A robot's forearm turns on this hollow part, which carries the wrist and leads a 48 mm conduit and a 25 mm cable bundle forward. Distances are from its rear face. Taper roller bearings of bore 150 and 170 sit at 0 to 38 and 366 to 404, and a lip seal for a 200 shaft at 410 to 425. On the rear face a gear wheel is held by sixteen M10 on a 130 circle and an 8 mm pin at radius 58, centred by a 94 sleeve 12 deep. The front extension, 200 across, joins at 637 with a 120 spigot, sixteen M12 on a 146 circle and an 8 mm pin. From 382 on the conduit is 64 mm across, and it must leave sideways between seal and extension. Bending reaches 10 kNm in an emergency stop, torque 3 kNm. The shaft enters its housing from the front. A reamed 6 mm hole in its underside at 433, and one under the housing's nose, take the gauge that sets the axis to zero. Build 1,000 a year.

The shaft has to be stiff, hollow and open on one side. Ductile iron, sand cast round a core, gives the varying bore and the side window without boring from solid; turning finishes the seats.

Outside, the diameters fall toward the rear: 200 at the seal, 170, 156 between the bearings, then 150. So the shaft slides in from the front and each bearing reaches its seat freely. The seal's land is ground.

The front tube is 200 outside and 172 inside. The window is 84 wide and 154 long, so the conduit can leave at a slant, and has a raised rim. Without counting the rim, the cut tube keeps a section modulus of about 230 cm³: 10 kNm gives 44 MPa.

Between the bearings the wall is 10 mm. The bore narrows to 88 near the rear, still enough for the 73 mm of lines. A chamfer at the rear bore squeezes an O-ring against the sleeve.

The part in CadQuery (millimetres):

```python
"""Forearm shaft, drawn along z: its rear face, the brief's datum, lies at z = 142 and its front face at z = -495. The window looks to -x."""

import math
import cadquery as cq

STOCK = 3  # on the castings' machined faces
GRIP = 0.04  # on a pressed shaft
PITCH = {10: 1.5, 12: 1.75}
TAP_DRILL = {10: 8.5, 12: 10.2}
CORNER_GLAND = 4  # the chamfer that squeezes an O-ring of 3 by 22%
DRILL_POINT = 0.3  # of the diameter, at 118 degrees
DOWEL_SUNK = 10  # a diamond pin's depth in each of the two parts
GAUGE_D = 6  # a pair of reamed holes across an axis takes the pins of the gauge that sets its zero


def polar(radius, angle):
    return radius * math.cos(math.radians(angle)), radius * math.sin(math.radians(angle))


def chamfered(profile):
    """A profile's corners (r, z); a third number chamfers that corner."""
    corners = []
    for before, (r, z, *size), after in zip([profile[-1], *profile], profile, [*profile[1:], profile[0]]):
        for other in (before, after) if size else ():
            run = math.hypot(other[0] - r, other[1] - z)
            corners.append((r + (other[0] - r) * size[0] / run, z + (other[1] - z) * size[0] / run))
        corners += [] if size else [(r, z)]
    return corners


def spun(profile):
    """Revolves a profile (radius, height) about z; a third number rounds that corner."""
    sketch = cq.Sketch().polygon([corner[:2] for corner in [*profile, profile[0]]])
    for r, z, size in (corner for corner in profile if len(corner) > 2):
        sketch = sketch.reset().vertices(cq.selectors.NearestToPointSelector((r, z, 0))).fillet(size)
    return cq.Workplane("XZ").placeSketch(sketch.reset()).revolve(360, (0, 0), (0, 1))


def turned(profile):
    """Revolves a lathe profile, with chamfered corners, about z."""
    return spun(chamfered(profile))


def tapped(places, screw, depth):
    """Blind tapped holes at the places of a workplane; each ends in the drill's point."""
    core, drilled = TAP_DRILL[screw], depth + 3 * PITCH[screw]
    tool = spun([(0, 0), (screw / 2, 0), (screw / 2, -depth), (core / 2, -depth), (core / 2, -drilled), (0, -drilled - DRILL_POINT * core)]).val()
    return places.eachpoint(lambda place: tool.moved(place), True)


def reamed(places, d, depth, over=0):
    """Blind reamed holes at the places of a workplane; over: metal above the face."""
    core, drilled = d - 0.1, depth + 2
    tool = spun([(0, over), (d / 2, over), (d / 2, -drilled), (core / 2, -drilled), (0, -drilled - DRILL_POINT * core)]).val()
    return places.eachpoint(lambda place: tool.moved(place), True)


SPIGOT = 6
HOUSING_NOSE = -283
FRONT_BEARING_4 = (170, 230, 38)
REAR_BEARING_4 = (150, 210, 38)
FRONT_SEAL_4 = (200, 230, 15)
FRONT_SEAT_4, REAR_SEAT_4 = -224, 104
SHAFT_END, SHAFT_BORE, SLEEVE_PILOT, SLEEVE_PILOT_L = REAR_SEAT_4 + REAR_BEARING_4[2], 88, 94, 12
WHEEL_4_CIRCLE = 130
SMALL_DOWEL, WHEEL_4_DOWEL = 8, [polar(58, 11.25)]
TUBE_R = 100
SHAFT_NOSE = -495
FRONT_SHOULDER = FRONT_SEAT_4 - FRONT_BEARING_4[2]
FRONT_JOURNAL, REAR_JOURNAL = ((bore + GRIP) / 2 for bore, _, _ in (FRONT_BEARING_4, REAR_BEARING_4))
WINDOW_Z, WINDOW_L, WINDOW_R = -387, 70, 42  # middle, distance between the ends' centres, radius of the ends
EXTENSION_CIRCLE, EXTENSION_SPIGOT, EXTENSION_TURN = 146, 120, -11.25
SHAFT_TURNED = [(TUBE_R + 12, HOUSING_NOSE - 14), (TUBE_R + 12, HOUSING_NOSE - 1, 1), (FRONT_SEAL_4[0] / 2, HOUSING_NOSE - 1), (FRONT_SEAL_4[0] / 2, FRONT_SHOULDER - 2, 1), (92, FRONT_SHOULDER - 2), (92, FRONT_SHOULDER),
                (FRONT_JOURNAL, FRONT_SHOULDER), (FRONT_JOURNAL, FRONT_SEAT_4 + 2, 1), (78, FRONT_SEAT_4 + 2), (78, REAR_SEAT_4 - 2, 1), (REAR_JOURNAL, REAR_SEAT_4 - 2),
                (REAR_JOURNAL, SHAFT_END, 1), (SLEEVE_PILOT / 2, SHAFT_END, CORNER_GLAND), (SLEEVE_PILOT / 2, SHAFT_END - SLEEVE_PILOT_L - 1), (SHAFT_BORE / 2 - 1, SHAFT_END - SLEEVE_PILOT_L - 1)]


def shaft_body():
    tube = spun([(0, SHAFT_NOSE - STOCK), (TUBE_R + 7, SHAFT_NOSE - STOCK), (TUBE_R + 7, SHAFT_NOSE + 14, 3), (TUBE_R, SHAFT_NOSE + 22, 10), (TUBE_R, HOUSING_NOSE - 22, 6), (TUBE_R + 12 + STOCK, HOUSING_NOSE - 14),
                 (TUBE_R + 12 + STOCK, HOUSING_NOSE + 2), (TUBE_R + STOCK, HOUSING_NOSE + 4), (TUBE_R + STOCK, FRONT_SHOULDER + STOCK), (88, FRONT_SHOULDER + 5), (88, FRONT_SEAT_4 + 5), (81, FRONT_SEAT_4 + 10), (81, SHAFT_END + STOCK), (0, SHAFT_END + STOCK)])
    outer, inner = 2 * (WINDOW_R + 9), 2 * (WINDOW_R + 16)
    frame = (
        cq.Workplane("YZ", origin=(-TUBE_R - 4, 0, WINDOW_Z))
        .slot2D(WINDOW_L + outer, outer, 90)
        .workplane(offset=TUBE_R + 4 - 60)
        .slot2D(WINDOW_L + inner, inner, 90)
        .loft(ruled=True)
    )
    return tube.union(frame)


def shaft_room():
    nose = EXTENSION_SPIGOT / 2 - STOCK
    bore = spun([(0, SHAFT_NOSE - STOCK), (nose, SHAFT_NOSE - STOCK), (nose, SHAFT_NOSE + 33), (86, SHAFT_NOSE + 39, 10), (86, -290, 20), (70, -258, 20), (68, -215, 20), (68, 76, 30), (SHAFT_BORE / 2, 122), (SHAFT_BORE / 2, SHAFT_END + STOCK), (0, SHAFT_END + STOCK)])
    window = (
        cq.Workplane("YZ", origin=(-TUBE_R - 4, 0, WINDOW_Z))
        .slot2D(WINDOW_L + 2 * WINDOW_R, 2 * WINDOW_R, 90)
        .extrude(TUBE_R + 4 - 50)
    )
    return bore.union(window)


SHAFT_NOSE_TURNED = [(TUBE_R + 8, SHAFT_NOSE), (EXTENSION_SPIGOT / 2, SHAFT_NOSE, 1), (EXTENSION_SPIGOT / 2, SHAFT_NOSE + SPIGOT + 2), (EXTENSION_SPIGOT / 2 - 4, SHAFT_NOSE + SPIGOT + 2)]

# each workplane looks out of the metal
front = cq.Workplane(cq.Plane((0, 0, SHAFT_NOSE), (1, 0, 0), (0, 0, -1)))
rear = cq.Workplane("XY", origin=(0, 0, SHAFT_END))
side = cq.Workplane("XZ", origin=(0, -SHAFT_TURNED[0][0], HOUSING_NOSE - 8))

shaft = (
    shaft_body()
    .cut(shaft_room())
    .cut(turned([*SHAFT_TURNED, (SHAFT_BORE / 2 - 1, SHAFT_END + 9), (130, SHAFT_END + 9), (130, HOUSING_NOSE - 20), (TUBE_R + 12, HOUSING_NOSE - 20)]))
    .cut(turned([*SHAFT_NOSE_TURNED, (EXTENSION_SPIGOT / 2 - 4, SHAFT_NOSE - 9), (TUBE_R + 8, SHAFT_NOSE - 9)]))
    .cut(tapped(front.polarArray(EXTENSION_CIRCLE / 2, EXTENSION_TURN, 360, 16), 12, 22))
    .cut(tapped(rear.polarArray(WHEEL_4_CIRCLE / 2, 0, 360, 16), 10, 21))
    .cut(reamed(front.pushPoints([(EXTENSION_CIRCLE / 2, 0)]), SMALL_DOWEL, DOWEL_SUNK + 0.5))
    .cut(reamed(rear.pushPoints(WHEEL_4_DOWEL), SMALL_DOWEL, DOWEL_SUNK + 0.5))
    .cut(reamed(side.pushPoints([(0, 0)]), GAUGE_D, GAUGE_D, over=2))
)

result = shaft
```
